A tracked chassis has an arched box portal across its rear, and this part is the portal's upper wall. Heights are from the ground and widths from the centreline. The wall runs between two track beams whose inner walls are at ±550 mm, with tops at 347 mm and upper corners rounded to 14 mm. In the middle it carries a deck whose underside is at 760 mm and whose two rails reach out to ±220 mm. The portal's side plates, of 6 mm S355, stand 108 mm apart and will be cut to follow this part. The portal bends with up to 4 kN m, and its lower wall lies 90 mm below at the crown, centre to centre. It works outdoors in mud; 100 are needed a year.

One continuous strip avoids cross-welds in the wall that carries the bending. It is laser-cut from 6 mm S235, 108 mm wide, and formed on the brake. At the crown the moment gives 4 kN m / 90 mm = 44 kN in the wall, or 69 MPa over 648 mm² even if the side plates take nothing. At the shoulders the strip needs them: round a mean radius of 23 mm the pull presses on it with 44 kN / (23 mm × 108 mm) = 18 MPa, which would bow it between the plates and leave only its edges to carry. The two plates are about 150 mm deep there and bear the whole moment alone at 4 kN m / (2 × 6 mm × (150 mm)² / 6) = 89 MPa, or about 160 MPa at the inside of the curve, under half of their yield strength. The knees bow the strip likewise, and are the weaker place: where they run out into the feet, the plates are only 87 mm deep. The lower wall is straight there and works with them. Together they have a second moment of area of 1.32 × 10⁶ mm⁴, with the plates' upper edge 59 mm from the neutral axis, which gives 4 kN m × 59 mm / (1.32 × 10⁶ mm⁴) = 179 MPa, or about 260 MPa at the inside of the curve, under three quarters of the plates' yield strength.

The crown is flat to about ±245 mm, so both rails sit fully on it. From there the legs fall at 10 degrees from the vertical and turn out into level feet at the height of the beam tops. Inside radii are 20 mm at the shoulders and 50 mm at the knees, over three times the thickness, which S235 bends without cracking.

Each end runs 2.5 mm past the beam's wall. There the strip's lower edge just touches the rounded corner, and the groove left above it is filled with weld.

The model, in FreeCAD:

```python
"""Rear outer strap. x runs across from the centreline, y up from the ground, and z along the chassis from the middle of the strip's width."""

import math
import FreeCAD as App
import Part
from FreeCAD import Vector

TRACK_X = 625
TUBE = 60
DECK_Z = 820
PLATE = 6
PORTAL_DEEP = 120
PORTAL_Z = DECK_Z - TUBE
SHOULDER_X, SPLAY = 267, 10
BEAM_TOP = 347
SHOULDER_R, KNEE_R = 20, 50  # inside radii of the straps
BEAM_W = 150
BEAM_X = TRACK_X - BEAM_W / 2  # the inboard wall
CORNER_REACH = 2.5  # the rear feet reach over the beam's round corner until their top strap meets it; the groove is welded full


def tan(degrees):
    return math.tan(math.radians(degrees))


def outline(*corners):
    """A closed outline through (x, y) or (x, y, corner radius)."""
    points = [Vector(c[0], c[1], 0) for c in corners]
    bends = []
    for i, c in enumerate(corners):
        p = points[i]
        if len(c) == 3:
            r = c[2]
            u = (points[i - 1] - p).normalize()
            v = (points[(i + 1) % len(points)] - p).normalize()
            half = u.getAngle(v) / 2
            reach = r / math.tan(half)
            middle = p + (u + v).normalize() * (r / math.sin(half) - r)
            bends.append((p + u * reach, middle, p + v * reach))
        else:
            bends.append((p,))
    edges = []
    for i, bend in enumerate(bends):
        edges.append(Part.LineSegment(bends[i - 1][-1], bend[0]).toShape())
        if len(bend) == 3:
            edges.append(Part.Arc(*bend).toShape())
    return Part.Face(Part.Wire(edges))


def both_sides(corners):
    """A symmetric line from its right half."""
    return corners + [(-c[0], *c[1:]) for c in reversed(corners)]


def outer_line(inset):
    """A portal's upper outline (x, y, radius), or the line so far inside it."""
    shift = inset * tan((90 - SPLAY) / 2)
    return both_sides([(BEAM_X + CORNER_REACH, BEAM_TOP - inset),
                       (SHOULDER_X + (PORTAL_Z - BEAM_TOP) * tan(SPLAY) - shift, BEAM_TOP - inset, KNEE_R + inset),
                       (SHOULDER_X - shift, PORTAL_Z - inset, SHOULDER_R + PLATE - inset)])


STRAP_W = PORTAL_DEEP - 2 * PLATE

profile = outline(*outer_line(0), *reversed(outer_line(PLATE)))
strip = profile.translated(Vector(0, 0, -STRAP_W / 2)).extrude(Vector(0, 0, STRAP_W))

result = strip
Part.show(result)
```
